We need the conductor that earths a breaker truck's frame to its cubicle throughout its 200 mm of travel. An earth fault can bring 27.4 kA (87% of 31.5 kA) for 4 s.

x is from the truck's centre, y rearward from the front cover, z up with the rails at 4. The cubicle's contact presses upward from below and wipes along x 72, always behind y 135. Above it lies the truck's tray, with its underside at z 8. The tray has two holes for M6 screws at x 58 and 86, y 124, and a cutout from x 45 to 99 behind y 373.

The frame's rear skirt has its inner face at y 384 and begins at z 48. It is bare metal round a hole for an M12 bolt at x 72, z 67. That bolt goes in from behind, and nobody can reach its inner end. Rooms reach 40 °C. 1,500 a year.

One piece of copper, without a joint on the way, leads from the wiping contact to the frame. It is 50 × 5 mm, laser-cut and folded up once through the tray's cutout. Its 250 mm² carry 27,400/250 = 110 A/mm². Over 4 s that heats it by several hundred kelvin, so the short-time test must prove bar and joints.

The flat run lies against the tray, which backs it against the contact's upward push. Two M6 screws hold its front end, ahead of the wiped track, where no current flows. They are countersunk, so nothing stands below the bar.

The upright end reaches z 84 and lies flat on the skirt's bare pad. Its 17 mm hole takes a pressed-in M12 nut, because no spanner gets inside. Beside that hole 33 × 5 mm remain, where the current is already passing into the skirt.

Silver plating keeps the wiping face and the bolted joint low in resistance.

CAD program (CadQuery, mm):

```python
"""Earth bar."""

import cadquery as cq

SIDES = (-1, 1)
WALL = 4
BASE_BACK = 388
TRAY_BOTTOM = 8
BOND_SCREW = (72, 67)
EARTH_BAR_W = 50
EARTH_BAR_T = 5
EARTH_BAR_FRONT = 110
EARTH_BAR_TOP = 84
BOND_NUT = (17, 3, 20.6, 8.5)
EARTH_BAR_SCREWS = [(BOND_SCREW[0] + s * 14, EARTH_BAR_FRONT + 14) for s in SIDES]  # ahead of the contact's track, where no current flows


def earth_bar_blank():
    under, skirt = TRAY_BOTTOM - EARTH_BAR_T, BASE_BACK - WALL
    return (
        cq.Workplane("YZ", origin=(BOND_SCREW[0] - EARTH_BAR_W / 2, 0, 0))
        .polyline([
            (EARTH_BAR_FRONT, under),
            (skirt, under),
            (skirt, EARTH_BAR_TOP),
            (skirt - EARTH_BAR_T, EARTH_BAR_TOP),
            (skirt - EARTH_BAR_T, TRAY_BOTTOM),
            (EARTH_BAR_FRONT, TRAY_BOTTOM),
        ])
        .close()
        .extrude(EARTH_BAR_W)
        # the inside radius is one thickness
        .edges(cq.selectors.NearestToPointSelector((BOND_SCREW[0], skirt - EARTH_BAR_T, TRAY_BOTTOM)))
        .fillet(EARTH_BAR_T)
        .edges("|X and >Y and <Z")
        .fillet(2 * EARTH_BAR_T)
    )


nut_hole = (
    cq.Workplane("XZ", origin=(0, BASE_BACK - WALL, 0))
    .center(*BOND_SCREW)
    .circle(BOND_NUT[0] / 2)
    .extrude(EARTH_BAR_T)
)

# The screws are countersunk from below; this plane's local axes are (y, x).
underside = cq.Workplane("YX", origin=(0, 0, TRAY_BOTTOM - EARTH_BAR_T))

result = (
    earth_bar_blank()
    .cut(nut_hole)
    .copyWorkplane(underside)
    .pushPoints([(y, x) for x, y in EARTH_BAR_SCREWS])
    .cskHole(2 * 3.3, 2 * 6.72, 90)
)
```
